The upper end of a robot's upper arm is an open tube, 86 mm outside and 76.2 mm inside, with a live circuit board in its mouth, and this part keeps fingers off it. Counted up from the tube's end, the board's plugs and wires reach 5.8 mm near the middle, while a shoulder drum of 54 mm radius turns about an axis 66 mm up, and its cover dips to about 5 mm over the tube's right edge and 6 mm over its left edge at the ends of the swing. Two M2.5 threads lie in the end face, 36.8 mm to the left and right and 17.1 mm forward of the middle; a 5 mm cable bundle comes in from the front; each year takes 300.

There are only 12 mm between the tube and the drum at the middle, and about 5 and 6 mm at the edges. The guard is therefore a low ridged roof. It stands 11 mm high at the ridge, 1 mm under the drum, and falls to about 4 and 5 mm at the two edges.

The roof is 1.2 mm thick, which leaves 9.8 mm inside at the ridge for the wires. It carries no load, so I print it in black PA12. The slopes differ from side to side, and printing makes that shape without a tool.

The outline follows the tube's 86 mm circle, cut flat 36 mm in front of and behind the middle. Two feet, 2 mm thick, take the M2.5 screws, with round pockets above them for the heads. A notch 12 mm wide in the front wall lets the cables in with room to bend.

The part in CadQuery (millimetres):

```python
"""Shoulder guard. A roof that keeps fingers off the board in the tube's mouth. z = 0 is the drum's axis, 66 above the tube's end; the front is toward -y."""

import math
import cadquery as cq

J3_FACE = 143
THREAD = {2.5: dict(clear=2.9, sink=5)}
PASTE_GAP = 0.1  # heat paste fills the gap between a joint and its frame
MEDIUM = dict(d=76)
bore, barrel = MEDIUM["d"] + 2 * PASTE_GAP, MEDIUM["d"] + 10
lid_pcd = (bore + barrel) / 2
CABLE_NOTCH = 12
UPPER_CARRIER = dict(face=J3_FACE, length=77)
GUARD_ROOF = [(-45, -61.5), (-3, -55), (2, -55), (45, -62.4)]  # passes 1 under the drum, and under the drum's cover at both ends of the swing
GUARD_HALF, GUARD_WALL, GUARD_FLOOR, GUARD_ANGLES = 36, 1.2, 2, (65, -65)


def polar(r, angle):
    return r * math.cos(math.radians(angle)), r * math.sin(math.radians(angle))


def guard_screws():
    return [polar(lid_pcd / 2, a) for a in GUARD_ANGLES]


foot = UPPER_CARRIER["length"] - J3_FACE


def roofed(d, half, wall):
    profile = [(x, z - wall) for x, z in GUARD_ROOF] + [(GUARD_ROOF[-1][0], foot), (GUARD_ROOF[0][0], foot)]
    round_body = cq.Workplane("XY", origin=(0, 0, foot)).circle(d / 2).extrude(20)
    return cq.Workplane("XZ").polyline(profile).close().extrude(half, both=True).intersect(round_body)


def drill(d, z, depth, places):
    """Holes along z, upward from the given height."""
    return cq.Workplane("XY", origin=(0, 0, z)).pushPoints(places).circle(d / 2).extrude(depth)


spots = [(y, -x) for x, y in guard_screws()]
notch = cq.Workplane("XY", origin=(0, -GUARD_HALF, foot)).rect(CABLE_NOTCH, 4 * GUARD_WALL).extrude(
    GUARD_ROOF[1][1] - GUARD_WALL - 0.5 - foot)

guard = (
    roofed(barrel, GUARD_HALF, 0)
    .cut(roofed(bore - 2, GUARD_HALF - GUARD_WALL, GUARD_WALL))
    .cut(notch)  # for the cable bundle
    .cut(drill(THREAD[2.5]["clear"], foot, 10, spots))
    .cut(drill(THREAD[2.5]["sink"] + 0.4, foot + GUARD_FLOOR, 10, spots))
)

result = guard
```
